A metal power socket sits on a motor's frame, over the window where the leads come out. Keep water out of that joint (IP55) without spoiling the socket's earth, which runs through bare metal contact round the seal.

Take the socket's middle on the frame face as origin, x across, y to the rear. The window is 13 wide in x, from y −3.8 to 9, with R2.5 corners. Two screws at (±8.8, 1.5) pull with 700 N each; round each of them the socket has a foot 4.6 mm across that rests on the frame. The seal lies in a pocket 0.8 mm deep, whose edge runs 1.9 mm outside the window and the feet.

Oil splash, frame up to 95 °C. One a motor, 30,000 a year.

The pocket fixes the squeezed height, so a flat ring die cut from nitrile sheet is enough. At 1 mm thick it is pressed to 0.8 mm, and the socket still lands on metal.

One closed band runs round the window and both screw feet together. The screw holes then lie on the dry side and need no seals of their own.

The band is 1.5 mm wide. Its inner edge keeps 0.2 mm off the window and the feet, and its outer edge 0.2 mm off the pocket's wall, which leaves the rubber some room to spread. I keep it narrow because the earth needs the screws' force: the rubber takes an estimated 170 N of their 1,400, and the rest presses metal on metal.

The feet pass through the band's two side lobes, so they also place the gasket when it is laid in.

The part in CadQuery (millimetres):

```python
"""Socket gasket."""

import cadquery as cq

GASKET_T = 1
BASE_SCREW = (8.8, 1.5)  # M2.5, 700 N each
BASE_FOOT_D = 4.6
BASE_BAND = 1.5
FRAME_WINDOW = (13, -3.8, 9, 2.5)  # wide, from, to, corner


def round_the_window(margin):
    """The outline that encloses the frame's window and the base's two screws."""
    wide, first, last, corner = FRAME_WINDOW
    foot_d = BASE_FOOT_D + 2 * margin
    window = (
        cq.Workplane("XY", origin=(0, (first + last) / 2, 0))
        .rect(wide + 2 * margin, last - first + 2 * margin)
        .extrude(GASKET_T)
        .edges("|Z")
        .fillet(corner + margin)
    )
    screws = (
        cq.Workplane("XY", origin=(0, BASE_SCREW[1], 0))
        .slot2D(2 * BASE_SCREW[0] + foot_d, foot_d)
        .extrude(GASKET_T)
    )
    return window.union(screws)


def socket_gasket():
    """A narrow band, which takes 170 N of the two screws' 1,400."""
    return round_the_window(BASE_BAND + 0.2).cut(round_the_window(0.2))


result = socket_gasket()
```
